Seal a cable socket to the motor it stands on, against oily splash and to IP65. All sizes are from the socket's centre.

- Socket flange: 38 mm square, with M3 screws on a 30 mm square. Behind it a round body 26 mm across goes down through the joint.
- Seat on the motor: 40 mm square with 2 mm corners. Its opening is at most 29 mm across the flats.
- The joint closes to 0.8 mm.
- A dust cap's rubber strap, 10 mm wide and 1 mm thick, is clamped in the same joint. It comes in at the middle of one side and ends 17 mm from the centre.
- Water must not creep in along the screws.
- Two a motor, 12,000 a year.

A flat joint with no groove wants a flat gasket. Nitrile stands oil, and a steel-rule die cuts this outline from sheet for little tooling money.

The sheet is 1 mm thick and is pressed to 0.8 mm, a squeeze of 20%. The outline repeats the 40 mm seat, which makes it easy to place. A 28 mm hole clears the socket's body by 1 mm all round.

The screw eyes are only 2.6 mm, so the rubber grips the M3 threads and seals round them. If the screws are first put through the flange and the gasket is pushed onto their ends, the eyes also hold it in place while the socket goes on.

The strap gets a notch 10.4 mm wide, cut in to 17 mm from the centre. Strap and gasket are equally thick, so the flange stays level. Between the notch and the seat's opening 2.5 mm of rubber remains, the narrowest part of the seal.

The part in build123d (millimetres):

```python
"""Socket gasket."""

from build123d import *

GASKET_T = 1
BLOCK_W = 40
BLOCK_R = 2
SOCKET_PITCH = 30
GASKET_HOLE = 28
GASKET_EYE = 2.6
STRAP_W = 10
STRAP_END = 17


def square(pitch, x=0, y=0):
    return [(x + i * pitch / 2, y + j * pitch / 2) for i, j in ((1, 1), (-1, 1), (-1, -1), (1, -1))]


CUT = Mode.SUBTRACT

with BuildPart() as gasket:
    with BuildSketch():
        RectangleRounded(BLOCK_W, BLOCK_W, BLOCK_R)
        Circle(GASKET_HOLE / 2, mode=CUT)
        with Locations(*square(SOCKET_PITCH)):
            Circle(GASKET_EYE / 2, mode=CUT)  # tight on the screws
        with Locations((STRAP_END, 0)):
            Rectangle(STRAP_W, STRAP_W + 0.4, align=(Align.MIN, Align.CENTER), mode=CUT)
    extrude(amount=GASKET_T)

result = gasket.part
```
